A long lid covers the screw drive under a sliding table, and one of these parts closes and supports it at each end, 240 a year. With the deck's surface as zero, the lid is 262 wide, its underside is at 63.5 and its side skirts hang down to 53, with inner faces 259 apart. At each end it has two 4 mm screw holes, 180 apart and 10 in from the end. Two kerbs rise 30 from the deck, with outer faces 259 apart, M3 threads 19 up and 16 in from the lid's end, and a bend of 1.5 radius at their foot; at the rear the deck is open between them, so the kerbs alone must carry the part. Someone may lean on the lid's end with 300 N, and paste drips on it.

The part has to hold the lid up and grip the kerbs, so I fold one 1.5 mm DC01 blank three ways. Two 25 deep tabs lap the outside of the kerbs, and a 16 deep ledge at the top takes the lid.

With 300 N at the ledge's free edge, the bend sees 300 x 16 = 4,800 N mm on 256 x 1.5² / 6 = 96 mm³, so 50 MPa, well within mild sheet. At the open rear, the two kerb screws carry 150 N each.

The tabs start 2 above the deck, clear of the kerb's bend, and end 0.5 under the lid's skirts. Their 4 mm holes leave M3 screws some play for bent parts. Two M3 clinch nuts in the ledge, 180 apart, hold the lid from above. The part is laser-cut, bent and powder coated.

CAD program (CadQuery, mm):

```python
"""Pedestal end."""

import cadquery as cq

THIN = 1.5
LOOSE = {3: 4, 4: 5.5, 5: 6.6}  # holes in covers, which take up the scatter of bent and welded parts
CLINCH = {3: (4.2, 6.3, 1.5), 4: (5.4, 7.9, 2)}  # self-clinching nuts: shank, body, height
DECK_Z = 635
PEDESTAL_HALF, PEDESTAL_TOP = 131, 700
PEDESTAL_SKIRT = 12
PEDESTAL_TAB = 25
PEDESTAL_SCREW = (16, 654)
PEDESTAL_LEDGE, PEDESTAL_LID_SCREWS = 16, [(-90, 10), (90, 10)]

skirt = PEDESTAL_TOP - PEDESTAL_SKIRT - DECK_Z
top = PEDESTAL_TOP - DECK_Z - THIN
width = 2 * (PEDESTAL_HALF - 2 * THIN)
ALONG_X = (True, False, False)

# skirt with a tab bent back at each end
tabs = (
    cq.Workplane("XY", origin=(0, 0, 2))
    .box(2 * PEDESTAL_HALF, PEDESTAL_TAB, skirt - 2.5, centered=ALONG_X)
    .edges("|Z and <Y")
    .fillet(2 * THIN)
)
tabs_inside = (
    cq.Workplane("XY", origin=(0, THIN, 2))
    .box(2 * (PEDESTAL_HALF - THIN), PEDESTAL_TAB, skirt - 2.5, centered=ALONG_X)
    .edges("|Z and <Y")
    .fillet(THIN)
)
front = cq.Workplane("XY").box(width, THIN, skirt, centered=ALONG_X)

# ledge under the lid
ledge = (
    cq.Workplane("XY", origin=(0, 0, skirt))
    .box(width, PEDESTAL_LEDGE, top - skirt, centered=ALONG_X)
    .edges("|X and >Z and <Y")
    .fillet(2 * THIN)
)
ledge_inside = (
    cq.Workplane("XY", origin=(0, THIN, skirt))
    .box(width, PEDESTAL_LEDGE, top - THIN - skirt, centered=ALONG_X)
    .edges("|X and >Z and <Y")
    .fillet(THIN)
)

end = tabs.cut(tabs_inside).union(front).union(ledge.cut(ledge_inside))

# clinch nuts for the lid
lid_holes = (
    cq.Workplane("XY", origin=(0, 0, top))
    .pushPoints(PEDESTAL_LID_SCREWS)
    .circle(CLINCH[3][0] / 2)
    .extrude(-THIN)
)

# screws through the tabs
tab_holes = (
    cq.Workplane("YZ")
    .center(PEDESTAL_SCREW[0], PEDESTAL_SCREW[1] - DECK_Z)
    .circle(LOOSE[3] / 2)
    .extrude(PEDESTAL_HALF, both=True)
)

result = end.cut(lid_holes).cut(tab_holes)
```
